Design the pipe that takes water from a pulsing rubber tube up the middle of a pool cleaner's outer pipe. The ring between both pipes carries suction back down to the chamber round the rubber.

Heights from the rubber's outlet end, upward positive, in mm:
- Rubber: bore 31.2, round from −18 up, with an inner lip down to 29 between −8 and −3. The pipe must plug in and stay. A band of bore 34.7 then slides down over the pipe and clamps the rubber on it.
- A sleeve rests on the outlet end. Its hole is 29.6; four ports beside the hole, 12.6 wide, let things of that width pass.
- Outer pipe: bore 35.7 at +57, 35.2 at +77, narrowing above that. A spigot begins at +84.
- Keep the ring at least 2 wide, and the pipe central in it.
- Clear bore at least 20, no edge to catch leaves.
- Flow 4 m³/h, chlorinated water, 60,000 a year.

Nothing here is heavily loaded, so cheap, chlorine-resistant PP will do, injection moulded. The pipe is 29 mm outside and at least 24 mm inside; at 4 m³/h the water runs at 2.5 m/s.

At the lower end it thickens to 31.4 mm on both sides of a groove, and the rubber's lip drops into that groove. The upper thickening is also wider than the sleeve's hole, so the sleeve holds the pipe down. The outside starts at 31 mm, and the mouth flares to 30.2 mm over the lowest 6 mm, which leaves a rim of 0.4 mm and a step of 0.5 mm from the rubber's bore. A mouth of 26.8 mm in a tip of 29.4 mm would catch leaves: it would stand 2.2 mm in from that bore all round, and 1.3 mm of that would be a blunt rim that faces the flow. With so wide a tip, the pipe goes past the rubber's lip tilted, one side first.

It ends at +78, where the outer pipe starts to narrow, which leaves the ring nearly 3 mm wide there. Four ribs, 1.6 mm thick and 34.6 mm across, centre it from +57 to +67 with about 0.5 mm of play. They are thin enough to pass the sleeve's ports at assembly, and just low enough for the band to slide over them.

The bore is narrowest halfway, where two cores meet, and widens by 0.55 mm in radius toward each end so that both draw out.

CAD program (CadQuery, mm):

```python
"""Inner pipe, upright along z. The rubber's outlet end, from which the brief counts its heights, is at z = 113."""

import cadquery as cq

OUTLET_S = 113
INNER_R, INNER_BORE, INNER_S, BEAD_R, GROOVE_S = 14.5, 12, (98, 191), 15.7, (105, 110)
CENTRING_RIB = [(INNER_R - 1, 164), (17.3, 170), (17.3, 180), (INNER_R - 1, 185)]


def spun(*points):
    """A solid of revolution about z through corners (radius, z)."""
    return cq.Workplane("XZ").polyline(points).close().revolve(360, (0, 0, 0), (0, 1, 0))


def inner_pipe_bore():
    low, high = INNER_S
    # the mouth flares almost to the rubber's bore, so that no broad rim catches leaves
    return spun((0, low), (INNER_BORE + 3.1, low), (INNER_BORE + 0.55, low + 6), (INNER_BORE, (low + high) / 2), (INNER_BORE + 0.55, high), (0, high))


(low, high), (groove, bead) = INNER_S, GROOVE_S
pipe = spun((0, low), (INNER_R + 1, low), (BEAD_R, low + 3), (BEAD_R, groove), (INNER_R, groove + 0.5),
            (INNER_R, bead - 0.5), (BEAD_R, bead), (BEAD_R, OUTLET_S - 0.3), (INNER_R, OUTLET_S),
            (INNER_R, high - 0.6), (INNER_R - 0.6, high), (0, high))
# four ribs centre it in the outer pipe; the sleeve's ports pass over them
for plane in ("XZ", "YZ"):
    ribs = (
        cq.Workplane(plane)
        .polyline(CENTRING_RIB + [(-r, s) for r, s in CENTRING_RIB[::-1]])
        .close()
        .extrude(0.8, both=True)
    )
    pipe = pipe.union(ribs)

result = pipe.cut(inner_pipe_bore())
```
